We need one retaining washer for two places in the wheel drive of a 200 kg indoor vehicle, 200 a year.

Place one is the end of a Ø20 pivot pin, which runs in a bronze bush with a Ø30 flange. The washer sits on the pin's end and keeps the pin from sliding out, with 0.3 mm of end play to the flange.

Place two is the outer end of a wheel hub with a Ø20 bore, chamfered to Ø21. The shaft inside ends 1 mm below the hub's face, so the washer bridges that gap.

Both ends have an M8 thread for a cap screw with a Ø13 head, tightened to 4 N m (about 2.5 kN) with threadlocker. The wheel pushes sideways with up to 300 N. Indoors, dry.

The hub decides the thickness, because there the washer is held at its rim and pressed in the middle. The screw's head ends at radius 6.5 and the hub begins at 10.5, a lever of 4 mm. For a flat ring 3 mm thick the stress at the hole is 6 × 2500 × 4 / (2π × 3² × 4.25 × ln(15/4.25)) ≈ 198 MPa. S235 bears that, but not a harder pull on the screw, so the 4 N m matters.

An outside diameter of 30 mm covers the bush's flange exactly and laps the hub's face by 4.5 mm. The hole is 8.5 mm, close on the M8 screw, so the washer stays nearly central.

It is a flat ring, so it is laser-cut from 3 mm plate, tumbled to take off the burr, and zinc-plated. One size for both places leaves nothing to mix up.

The part in CadQuery (millimetres):

```python
"""End washer."""

import cadquery as cq

outer = 30
inner = 8.5
z0 = 0
z1 = 3

result = (
    cq.Workplane("XY", origin=(0, 0, z0))
    .circle(outer / 2)
    .circle(inner / 2)
    .extrude(z1 - z0)
)
```
